A pipette controller has two finger buttons, one above the other, each pushing a valve stem. One shape serves both, so 60,000 are needed a year. x runs inward along the button's axis from its rest stop.
- Housing: 14.4 mm hole; stops at x 0, above and below the axis from 7.3 mm out; a guide rail on each side, 1.15 mm below the axis.
- Travel 10 mm, ended by a 13 mm collar at x 11.5, which must take 20 N. From the collar the valve's barrel, 8.4 mm across, reaches out inside the spring, to x 4.3 at the upper button and x 8 at the lower.
- Return spring: 10.2 mm outside, 8.8 inside, 27.7 mm long at rest, seated on that collar.
- Stem: 4.65 mm, with a tang 2.8 mm across flats ending at x -15. It must not turn or work loose.
- Switch roller, 4.8 mm across, 8.9 mm to the right: its underside clicks at 1.65 mm above the axis and stops at 2.65. It must click after about 2.1 mm of travel with its centre at x 11.7, and after about 5.8 mm at x 15.4.
- The other switch's corner lies 6 mm right and 5.75 mm below the axis.
- Over the lower button hangs a sprung finger, its nib 7.6 mm above the axis at x 6.9. The button must lift it in passing, so that the user feels where draining ends and blowing out begins.

It slides all day in a plastic housing, so I mould it in acetal. The body is 14 mm across and 20 mm long, with a face hollowed 1.6 mm for the finger.

A deep cup takes the long spring and leaves an even wall of about 1.5 mm. In its middle a hub grips the stem over about 5 mm, 0.08 mm tight, and a flat-sided socket stops the stem from turning. With the button pressed home, the hub ends 0.3 mm short of the upper valve's barrel, so it can't grow longer.

The rim is oval, 16.4 mm high to catch the stops and lift the finger by 0.6 mm, but only 14.2 mm wide. A round 16.4 mm rim would pass the other switch's corner by just 0.1 mm. It is 1.5 mm thick, so it meets the collar after 10 mm; 20 N on that ring is about 0.5 MPa.

Ears ride on the rails and keep the button upright. The right one carries a cam with a 45° ramp. Its crest is 2.15 mm above the axis, midway between the switch's click and its stop.

CAD program (CadQuery, mm):

```python
"""Trigger."""

import math

import cadquery as cq

TRIGGER_D = 14
TRIGGER_L = 20
HOLLOW = 1.6
RIM_D = 16.4
RIM_T = 1.5
CAM_Z = 2.15  # lifts the switch's roller 1.6, midway between its click and its stop
CAM_X, RAMP = 8.3, 3  # the crest of its 45 degree ramp, which works the switch
CUP_FLOOR = -16.2
STEM_D = 4.65
STEM_AF = 2.8
STEM_ENDS = (-15, 22.8)
TANG_D, TANG_L, STEM_HOLE = 3.8, 2.5, STEM_D - 0.08


def span(x, y0, y1, z0, z1):
    """A rectangle drawn on the YZ plane at x."""
    return cq.Workplane("YZ", origin=(x, 0, 0)).moveTo((y0 + y1) / 2, (z0 + z1) / 2).rect(y1 - y0, z1 - z0)


def turned(*profile):
    """A solid of revolution about the X axis from its half section in the XZ plane."""
    return cq.Workplane("XZ").polyline(list(profile)).close().revolve(360, (0, 0, 0), (1, 0, 0))


r, hole, key = TRIGGER_D / 2, STEM_HOLE / 2, STEM_ENDS[0] + TANG_L

finger = cq.Workplane("XZ").center(HOLLOW - TRIGGER_L - 16, 0).circle(16).extrude(10, both=True)
trigger = (
    turned((-TRIGGER_L, 0), (0, 0), (0, r), (-TRIGGER_L, r - 0.2))
    .cut(finger)  # for the finger
    .faces("<X")
    .edges()
    .fillet(0.5)
    .union(cq.Workplane("XY", origin=(HOLLOW - TRIGGER_L + 0.8, 0, 0)).sphere(1.2))
)

# ears, and a rim that is oval to pass the lower switch
rim = cq.Workplane("YZ").ellipse(r + 0.1, RIM_D / 2).extrude(RIM_T)
rim = rim.union(span(0, -10.5, 10.5, -1, CAM_Z).extrude(RIM_T))
trigger = trigger.union(rim)

# cam for the switch's roller
trigger = trigger.union(span(RIM_T, 7.2, 10.5, -1, CAM_Z).extrude(9.3, taper=0.6))
ramp = (
    cq.Workplane("XZ", origin=(0, 12, 0))
    .polyline([(CAM_X, CAM_Z), (CAM_X + RAMP, CAM_Z - RAMP), (CAM_X + RAMP, CAM_Z)])
    .close()
    .extrude(6)
)
trigger = trigger.cut(ramp)

trigger = trigger.cut(
    turned(
        (RIM_T, 0), (RIM_T, 5.5), (CUP_FLOOR, 5.25), (CUP_FLOOR, 3.7), (-6, 3.55),
        (-6, 2.6), (-6.4, hole), (key, hole), (key, 0),
    )
)

# takes the stem's tang, and so keeps the stem from turning
tang_r, flat = TANG_D / 2 + 0.12, STEM_AF / 2 + 0.03
corner = math.sqrt(tang_r**2 - flat**2)
tang = (
    cq.Workplane("YZ", origin=(key, 0, 0))
    .moveTo(-corner, -flat)
    .lineTo(corner, -flat)
    .threePointArc((tang_r, 0), (corner, flat))
    .lineTo(-corner, flat)
    .threePointArc((-tang_r, 0), (-corner, -flat))
    .close()
    .extrude(-TANG_L, taper=1.5)
)
trigger = trigger.cut(tang)

# room for the vestige of the stem's gate
end = STEM_ENDS[0]
trigger = trigger.cut(turned((end, 0), (end, 1.3), (end - 1.2, 1.2), (end - 1.2, 0)))

result = trigger
```
